A bent steel tube stands on the rear of a welding robot's base and holds up the hose package. This part joins the tube to the base.

Take the robot's first axis as origin, x forward, y to the left. The tube is 33.7 mm across with a 2.6 mm wall, and it stands upright at x = −353, y = −64. The base below is painted cast iron with a level top and two M8 threads, at x = −340, y = −94 and y = −34. The hoses are clamped 200 mm above this part and 102 mm behind the tube's centre, and can pull with about 100 N in any direction as the arm moves. The post must come off for transport. Allow for 400 a year.

The clamp is √(200² + 102²) = 225 mm from the tube's foot, so a pull square to that line makes a moment of 100 N × 0.225 m = 22.5 N m there. A flat plate takes that, welded to the tube and screwed to the base, so the post comes off with two screws.

It is laser cut from 8 mm S235, which welds well to the tube. Its outline is three circles joined by tangents: 42 mm across under the tube, which leaves 4 mm all round for the weld, and 24 mm round each screw. No metal lies outside that.

The line through both screws is the weakest section for a pull fore or aft. It is 84 mm wide less two 9 mm holes, so 22.5 N m over 704 mm³ gives about 32 MPa. A pull forward and up tips the plate on its front edge, 12 mm from the screws. The clamp is 127 mm behind that edge and 208 mm above it, so 100 N makes up to 24.4 N m there and puts about 1.0 kN on each M8.

The model, in build123d:

```python
"""Post foot."""

import math
from build123d import *

def polar(radius, angle, about=(0, 0)):
    return (about[0] + radius * math.cos(math.radians(angle)), about[1] + radius * math.sin(math.radians(angle)))


def heading(a, b):
    return math.degrees(math.atan2(b[1] - a[1], b[0] - a[0]))


def wraps(corners):
    """For each circle of an outline: the angle at which the outline meets it, and how far it runs round it."""
    normals = [heading(a, b) - math.degrees(math.acos((a[2] - b[2]) / math.dist(a[:2], b[:2]))) for a, b in zip(corners, corners[1:] + corners[:1])]
    return [(normals[k - 1], (n - normals[k - 1]) % 360 - 360 * (corners[k][2] < 0)) for k, n in enumerate(normals)]


CLEAR = {3: 3.4, 4: 4.5, 5: 5.5, 6: 6.6, 8: 9, 10: 11, 12: 13.5, 16: 17.5}
HOSE_POST_AT = (-353, -64)
HOSE_POST_BOLTS = [(-340, HOSE_POST_AT[1] + y) for y in (-30, 30)]
STAND_SHEET = 8
CUT = Mode.SUBTRACT


def outline(corners):
    with BuildSketch(mode=Mode.PRIVATE) as sketch:
        if len(corners) == 1:
            with Locations(corners[0][:2]):
                Circle(corners[0][2])
        else:
            arcs = [[polar(c[2], start + sweep * f, c) for f in (0, 0.5, 1)] for c, (start, sweep) in zip(corners, wraps(corners))]
            with BuildLine():
                for before, arc, corner in zip(arcs[-1:] + arcs, arcs, corners):
                    Line(before[2], arc[0])
                    if corner[2]:
                        ThreePointArc(*arc)
            make_face()
    return sketch.face()


corners = [(*HOSE_POST_AT, 21), *((*at, 12) for at in HOSE_POST_BOLTS)]
thickness = STAND_SHEET
holes = [(CLEAR[8], HOSE_POST_BOLTS)]
windows = ()

with BuildPart() as piece:
    with BuildSketch():
        add(outline(corners))
        for window in windows:
            add(outline(window), mode=CUT)
        for d, places in holes:
            with Locations(*places):
                Circle(d / 2, mode=CUT)
    extrude(amount=thickness, dir=(0, 0, 1))

result = piece.part
```
